- Closes a dispenser's barrel and carries the piston's drive. An attendant takes both out together by hand.
- Datum: barrel rim, z = 0, up positive.
- Barrel: bore 66; groove Ø69.4 from z = −10 to −6, entered through three notches at 45°, 155° and 280°, each at least 30° wide. A 4.1 mm hole at 180°, z = −15, takes an M4 thumb screw.
- The piston's plunger stops at z = −20; its nut and the bearing's retainer need 40 mm of width up to z = −5.
- Bearing 26 × 12, from z = −5; gearmotor at z = 12, boss Ø21.9, four M3 on a 34 mm circle.
- Guide rods Ø5 at y = ±25.5, in 7 × 10 bushes.
- Cap: bore 63.2; M3 screws at 160° and 200°, z = 5.5.
- Thrust 1,200 N upward; air must pass. 120 a year.

The thrust tries to lift this piece out of the barrel, so three lugs hook under the groove's upper edge after a 45° turn. Each bears on about 15.5 by 1.2 mm: 1,200 N over 56 mm² is 21 N/mm², easy for 6061-T6. The lugs stand at 0, 110 and 235°, so the drive goes in one way only. The thumb screw's M4 thread then locks it.

The body is turned, 65.8 mm in the barrel and 63 mm in the cap. From below, a 40.5 mm pocket takes the retainer, and the nut at the top of its stroke. Above it the bearing sits in a pressed seat under a shoulder open to 22 mm, which also centres the gearmotor. Between its own chamfer and the bearing's corner, the shoulder sees about 12 N/mm².

Milling clears the ring between the lugs. Holes for rods, bushes and screws are drilled, and one 3 mm hole lets the piston's air through. Anodising protects it from washing; seats and threads are masked.

CAD program (build123d, mm):

```python
"""Bulkhead. Z points up, and the barrel's rim, the brief's z = 0, lies at z = 84 here."""

import math
from dataclasses import dataclass
from build123d import *

X, Y, Z = Vector(1, 0, 0), Vector(0, 1, 0), Vector(0, 0, 1)
PITCH = {2: 0.4, 2.5: 0.45, 3: 0.5, 4: 0.7, 5: 0.8, 6: 1, 8: 1.25, 10: 1.5, 12: 1, 16: 1.5}  # M12 and M16 are the fine threads of sockets and cable glands
TAP_DRILL = {2: 1.6, 2.5: 2.05, 3: 2.5, 4: 3.3, 5: 4.2, 6: 5, 8: 6.8, 10: 8.5, 12: 11, 16: 14.5}
CLEAR = {2: 2.4, 2.5: 2.9, 3: 3.4, 4: 4.5, 5: 5.5, 6: 6.6, 8: 9, 10: 11}
LEAD_IN = 0.5
SEAT_PRESS = 0.01


@dataclass
class Holes:
    """Like holes: their mouths, the way in, diameter and depth. kind: drill, tap, ream, or seat (a bore with a flat floor)."""

    at: list
    way: Vector
    d: float
    depth: float
    kind: str = "drill"
    blind: bool = False
    sunk: tuple = (0, 0)  # counterbore: diameter, depth
    mouth: float = 0  # width of the 45 degree lead-in or countersink
    spare: float = 2.5  # pitches that are drilled beyond a blind thread

    @property
    def core(self):
        return TAP_DRILL[self.d] if self.kind == "tap" else round(self.d - 0.2, 1) if self.kind == "ream" else self.d

    @property
    def drilled(self):
        return self.depth + self.blind * (self.spare * PITCH[self.d] if self.kind == "tap" else 1 if self.kind == "ream" else 0)

    def seats(self):
        """Where the heads of screws bear."""
        return [Plane(Vector(p) + self.way * self.sunk[1], z_dir=-self.way).location for p in self.at]


def drill(*patterns):
    """Cuts the holes out of the part that is being built."""
    for h in patterns:
        r, over = h.d / 2, 0.1
        if h.sunk[0]:
            line = [(h.sunk[0] / 2, -over), (h.sunk[0] / 2, h.sunk[1]), (r, h.sunk[1])]
        else:
            line = [(r + h.mouth + over, -over), (r, h.mouth)] if h.mouth else [(r, -over)]
        if h.blind and h.kind != "seat":
            line += [(r, h.depth), *([(h.core / 2, h.depth), (h.core / 2, h.drilled)] if h.core < h.d else []), (0, h.drilled + h.core / 2 * math.tan(math.radians(20)))]
        else:
            line += [(r, h.depth), (0, h.depth)]
        tool = spun([(0, -over), *line])
        add([tool.moved(Plane(Vector(p), z_dir=h.way).location) for p in h.at], mode=Mode.SUBTRACT)


def circle_of(centre, way, pcd, count, start=0.0):
    """Points evenly spaced on a bolt circle about way; start counts from +X, or from +Y on a circle about X."""
    a, b = (Y, Z) if way.X else (X, Z) if way.Y else (X, Y)
    turns = [math.radians(start + 360 * k / count) for k in range(count)]
    return [Vector(centre) + (a * math.cos(t) + b * math.sin(t)) * (pcd / 2) for t in turns]


def outline(points, plane=Plane.XY):
    """A face through corners (u, v) or (u, v, radius)."""
    face = Face(Wire.make_polygon([(p[0], p[1], 0) for p in points]))
    for p in points:
        if len(p) > 2:
            face = face.fillet_2d(p[2], [min(face.vertices(), key=lambda v: math.hypot(v.X - p[0], v.Y - p[1]))])
    return face.moved(plane.location)


def section(points):
    """The half section of a round piece about Z, through corners (radius, z)."""
    return outline(points, Plane.XZ)


def spun(points):
    return Solid.revolve(section(points), 360, Axis.Z)


def stepped(outside, inside=(), c=LEAD_IN):
    """Corners of a turned section from its steps (diameter, z from, z to), lowest first, with a lead-in on every outer edge."""
    def chain(steps, way):
        corners = []
        for k, (d, z0, z1) in enumerate(steps):
            r, free = d / 2, [not 0 <= j < len(steps) or way * (d - steps[j][0]) > 2.5 * c for j in (k - 1, k + 1)]
            corners += [(r - way * c, z0), (r, z0 + c)] if d and free[0] else [(r, z0)]
            corners += [(r, z1 - c), (r - way * c, z1)] if d and free[1] else [(r, z1)]
        return corners

    return chain(outside, 1) + chain(inside or [(0, outside[0][1], outside[-1][2])], -1)[::-1]


BARREL_D = 72
BARREL_TOP = 84
BARREL_WALL = 3
BULKHEAD_Z = 64
BULKHEAD_TOP = 96
BORE_FLOOR = -15
STROKE = 60
BARREL_BORE = BARREL_D - 2 * BARREL_WALL
LUG_D = 69.2
LUG_Z = (74.2, 78)
LUG_ANGLES = (0, 110, 235)
LUG_HALF = 18
BAYONET_CUTTER = 9.525
LOCK_Z = 69
BULKHEAD_D, SLOT_FLOOR = BARREL_BORE - 0.2, LUG_Z[0] - 0.6
LUG_GAPS = (BULKHEAD_D - 0.4 + BAYONET_CUTTER) / 2, [(a + LUG_HALF, b - LUG_HALF) for a, b in zip(LUG_ANGLES, (*LUG_ANGLES[1:], 360))]


def arc_slots(radius, spans):
    """Round-ended slots along a circle about Z, each from one angle to another."""
    with BuildSketch(Plane.XY.offset(SLOT_FLOOR)) as slots:
        for start, end in spans:
            SlotArc(Edge.make_circle(radius, start_angle=start, end_angle=end), BAYONET_CUTTER)
    return slots.sketch


PISTON_T = 11
PLUNGER_TOP = BULKHEAD_Z - BORE_FLOOR - STROKE
GUIDE, GUIDE_R, GUIDE_BUSH = (5, 80), 25.5, (7, 10)  # diameter and length of the rods that keep the plunger from turning, and of their bushes
GUIDE_SEATS = Holes([(0, s * GUIDE_R, PLUNGER_TOP) for s in (-1, 1)], -Z, GUIDE[0] - 0.03, PLUNGER_TOP - PISTON_T, "ream")
THRUST_BEARING = ("3000", 10, 26, 12)
THRUST_Z = 79
RETAINER_D = 40
GEARMOTOR_PCD = 34
SPIGOT_D = 63
THRUST_TOP = THRUST_Z + THRUST_BEARING[3]
BULKHEAD = stepped([(BULKHEAD_D, BULKHEAD_Z, LUG_Z[0]), (LUG_D, *LUG_Z), (BULKHEAD_D, LUG_Z[1], BARREL_TOP), (SPIGOT_D, BARREL_TOP, BULKHEAD_TOP)],
                   [(RETAINER_D + 0.5, BULKHEAD_Z, THRUST_Z), (THRUST_BEARING[2] - SEAT_PRESS, THRUST_Z, THRUST_TOP), (22, THRUST_TOP, BULKHEAD_TOP)], 0.4)
GUIDE_HOLES = Holes([(x, y, BULKHEAD_Z) for x, y, _ in GUIDE_SEATS.at], Z, GUIDE[0] + 0.5, BULKHEAD_TOP - BULKHEAD_Z)
BUSH_SEATS = Holes(GUIDE_HOLES.at, Z, GUIDE_BUSH[0] - 0.03, GUIDE_BUSH[1], "ream", blind=True)
VENT = Holes([(GUIDE_R, 0, BULKHEAD_Z)], Z, 3, BULKHEAD_TOP - BULKHEAD_Z)  # the room behind the piston breathes through it, and through the cap's vent
GEARMOTOR_HOLES = Holes(circle_of((0, 0, THRUST_Z), Z, GEARMOTOR_PCD, 4, 45), Z, CLEAR[3], BULKHEAD_TOP - THRUST_Z)
LOCK_THREAD = Holes([(-BULKHEAD_D / 2, 0, LOCK_Z)], X, 4, 8, "tap", blind=True)
CAP_SCREW_WAYS = [circle_of((0, 0, 0), Z, 2, 1, a)[0] for a in (160, 200)]
CAP_SCREW_Z = BARREL_TOP + 5.5
BULKHEAD_THREADS = [Holes([w * (SPIGOT_D / 2) + Z * CAP_SCREW_Z], -w, 3, 6, "tap", blind=True) for w in CAP_SCREW_WAYS]

with BuildPart() as bulkhead:
    revolve(section(BULKHEAD), Axis.Z)
    extrude(arc_slots(*LUG_GAPS), BARREL_TOP, dir=Z, mode=Mode.SUBTRACT)
    drill(GUIDE_HOLES, BUSH_SEATS, VENT, GEARMOTOR_HOLES, LOCK_THREAD, *BULKHEAD_THREADS)

result = bulkhead.part
```
